The underside of a sewer robot's hull needs a removable lid that holds gas at 1.1 bar and cools two electrical parts, in wet, gritty pipes. From the joint face at the hull's centre (y forward, z up into the hull), the hull is 88 × 266 mm, its opening 55 × 236 mm with 7 mm corners, with an O-ring in the hull's face and eight M3 threads at x ±39, y ±38 and ±114; nothing may hang lower than z -7. Inside sit a 160 W converter, 50 × 28 mm, at y -100 with M3 screws at x ±21.5, and a brake resistor, 16 × 21 mm, at y 100 with one M3 screw at y 105, which gives off up to 40 W while loose leads fold between the two; yearly need, 200.

Heat and ground clearance pull the same way: a thin metal plate with the hot parts straight on it. I mill it from 6061 and anodise it.

The plate is 4 mm thick. Gas pushes it away from the hull, so only the screws hold it, in two rows 78 mm apart. Between them it bends to about 0.75 × 0.11 × 78² / 4² = 31 MPa, an eighth of the 240 MPa at which 6061-T6 yields.

A 2 mm plateau fits the opening with 0.15 mm of play and locates the lid. Its middle is milled away over 49 × 168 mm, which gives the leads room and leaves a solid pad at each end for converter and resistor. There the metal is 6 mm thick, so their M3 core holes, 4.8 mm deep, stop 1.2 mm short of the outside and need no seal. Their floors are milled flat, since a drill's point would leave only 0.45 mm.

The eight lid screws are countersunk, so no head drags on the pipe floor. The lower edge has a 1 mm chamfer.

The model, in build123d:

```python
"""Bottom lid."""

from build123d import *

PITCH = {1.6: 0.35, 2: 0.4, 2.5: 0.45, 3: 0.5, 4: 0.7, 5: 0.8}  # ISO 261 coarse
CLEARANCE = {1.6: 1.8, 2: 2.4, 2.5: 2.9, 3: 3.4, 4: 4.5, 5: 5.5}  # ISO 273 medium
SINK = 2.24  # ISO 10642 head, in thread diameters
BODY_W = 88
BODY_L = 266
BAY_L = 236
BAY_R = 7
LOWER_BAY_W = 55
WEB_L = 168
LID_SCREWS = [(x, y) for x in (39, -39) for y in (-114, -38, 38, 114)]
LIP_H, LIP_PLAY, LIP_W, LID_T, LID_R = 2, 0.15, 3, 4, 3  # plateau: height, play on each side, from the opening's wall to the milled middle; plate: thickness, corner radius
CONVERTER_Y = -100
CONVERTER_THREAD = 3.8
CONVERTER_SCREWS = [(x, CONVERTER_Y) for x in (21.5, -21.5)]
RESISTOR_Y = 100
RESISTOR_HOLE = 5
RESISTOR_SCREW = (0, RESISTOR_Y + RESISTOR_HOLE)
FLIP = Rot(180, 0, 0)
DOWN = (Align.CENTER, Align.CENTER, Align.MAX)


def at(base, points, z=0):
    return [base * Pos(x, y, z) for x, y in points]


def drilled(d, deep):
    """A plain hole down from each current location."""
    Cylinder(d / 2, deep, align=DOWN, mode=Mode.SUBTRACT)


def tapped(m, deep):
    """A blind thread; its core hole runs two pitches further."""
    drilled(m, deep)
    drilled(m - PITCH[m], deep + 2 * PITCH[m])


def countersunk(m, deep):
    drilled(CLEARANCE[m], deep)
    Cone(m / 2, SINK * m / 2, (SINK - 1) * m / 2, align=DOWN, mode=Mode.SUBTRACT)


def rounded(width, length, radius, grow=0):
    with BuildSketch() as outline:
        RectangleRounded(width + 2 * grow, length + 2 * grow, radius + grow)
    return outline.sketch


def pocket(outline, place, deep):
    """Cuts a sketch down from a place."""
    extrude(place * outline, deep, dir=-Plane(place).z_dir, mode=Mode.SUBTRACT)


def sump_outline():
    """The inside of the bottom lid's lip, between the pads of converter and brake resistor."""
    return rounded(LOWER_BAY_W - 2 * LIP_W, WEB_L, BAY_R - LIP_W)


with BuildPart() as lid:
    extrude(rounded(BODY_W, BODY_L, LID_R), -LID_T)
    chamfer(lid.faces().sort_by(Axis.Z)[0].edges(), 1)
    extrude(rounded(LOWER_BAY_W, BAY_L, BAY_R, -LIP_PLAY), LIP_H)
    pocket(sump_outline(), Pos(0, 0, LIP_H), LIP_H)
    with Locations(*at(Location(), [*CONVERTER_SCREWS, RESISTOR_SCREW], LIP_H)):
        tapped(3, CONVERTER_THREAD)
    with Locations(*at(FLIP, LID_SCREWS, LID_T)):
        countersunk(3, LID_T)

result = lid.part
```
